A fascia is wanted for the front of a 700 mm wide benchtop cabinet, to carry its stop, start and pause buttons. It lies against the base's steel wall, which is 1.9 mm thick and stands 18 mm behind the door's front face, and has the height from 38.5 mm above the bench to the door's edge at 117 mm; at each end a trim comes down to 116 mm with a corner of 32 mm radius, centred 318 mm from the middle and 148 mm up. The stop button sits 294 mm right of the middle and 94 mm up, in a 22.3 mm hole; it is struck with 40 N, and its neck leaves 13 mm for the panel and a nut 6 mm high and 29 mm across. The other two sit at 191 and 223 mm, 90 mm up, in 16.2 mm holes with nuts 18 mm across flats. The base is open behind all three, everything is wiped with 70% ethanol, and 300 are needed a year.

The fascia needs enough thickness for hidden threads, yet a thin panel at the buttons. It is milled from aluminium to 9 mm, and the metal stands up to the ethanol.

Six M3 screws come through the base from behind. They enter 4.1 mm, and their core holes end 3.4 mm short of the front face, so no screw shows.

At the stop button, 9 mm of panel and a 6 mm nut would need 15 mm of neck, and there are only 13. A pocket 34 mm across therefore leaves 4 mm of panel and room around the nut. The two smaller buttons have 26 mm pockets of the same depth, with 6 mm of metal between them.

The upper edge lies at 115 mm, 2 mm under the door. At both ends it curves up around the trims with a 33 mm radius, which keeps a 1 mm gap. The lower corners are rounded to 32 mm, and the front edges at the bottom and ends have a 4 mm bevel.

The part in CadQuery (millimetres):

```python
"""Fascia."""

import cadquery as cq

SCREW_D, SCREW_LENGTH, PITCH = 3, 6, 0.5
SKIN = 1.52
PLATE = 1.9
HALF, HEIGHT, CORNER, FOOT_HIGH = 350, 730, 32, 40
BASE_FRONT = 18
BASE_INSIDE = BASE_FRONT + PLATE
TRIM_BOTTOM = 116
FASCIA_FRONT, FASCIA_BOTTOM, FASCIA_TOP = 9, FOOT_HIGH - SKIN, 128
FASCIA_THICK = BASE_FRONT - FASCIA_FRONT
FASCIA_BEVEL, FASCIA_PANEL = 4, 4
STOP = (294, 94)
STOP_HOLE = 22.3
KEYS = [(191, 90), (223, 90)]
KEY_HOLE = 16.2
KEY_ROOM = 26
FASCIA_SCREWS = [(x, z) for x in (-250, 0, 250) for z in (60, 100)]


def drill(points, start, d, depth):
    """Cylinders at (x, z) points, from y = start towards the front, or towards the back if the depth is negative."""
    return cq.Workplane("XZ", origin=(0, start, 0)).pushPoints(points).circle(d / 2).extrude(depth)


fascia = (
    cq.Workplane("XY", origin=(0, FASCIA_FRONT, FASCIA_BOTTOM))
    .box(2 * HALF, FASCIA_THICK, FASCIA_TOP + CORNER - FASCIA_BOTTOM, centered=(True, False, False))
    .edges("|Y").fillet(CORNER)
    .faces("<Y").edges().chamfer(FASCIA_BEVEL)
)
above = (
    cq.Workplane("XY", origin=(0, 0, FASCIA_TOP))
    .box(2 * HALF + 2, 2 * BASE_FRONT, HEIGHT - FASCIA_TOP, centered=(True, False, False))
)
opening = (
    cq.Workplane("XY", origin=(0, 0, TRIM_BOTTOM - 1))
    .box(2 * HALF + 2, BASE_FRONT, HEIGHT - TRIM_BOTTOM + 1, centered=(True, False, False))
    .edges("|Y").fillet(CORNER + 1)
)
fascia = fascia.cut(above).cut(opening)

for points, hole, room in (([STOP], STOP_HOLE, 34), (KEYS, KEY_HOLE, KEY_ROOM)):
    fascia = fascia.cut(drill(points, FASCIA_FRONT, hole, -FASCIA_THICK))
    fascia = fascia.cut(drill(points, FASCIA_FRONT + FASCIA_PANEL, room, -FASCIA_THICK))

# Threads go 1.5 pitches past the screws' tips and their core holes as far again
fascia = fascia.cut(drill(FASCIA_SCREWS, BASE_INSIDE, SCREW_D, SCREW_LENGTH + 1.5 * PITCH))
fascia = fascia.cut(drill(FASCIA_SCREWS, BASE_INSIDE, SCREW_D - PITCH, SCREW_LENGTH + 3 * PITCH))

# The piece's origin is the middle of its underside
result = fascia.translate((0, -(FASCIA_FRONT + BASE_FRONT) / 2, -FASCIA_BOTTOM))
```
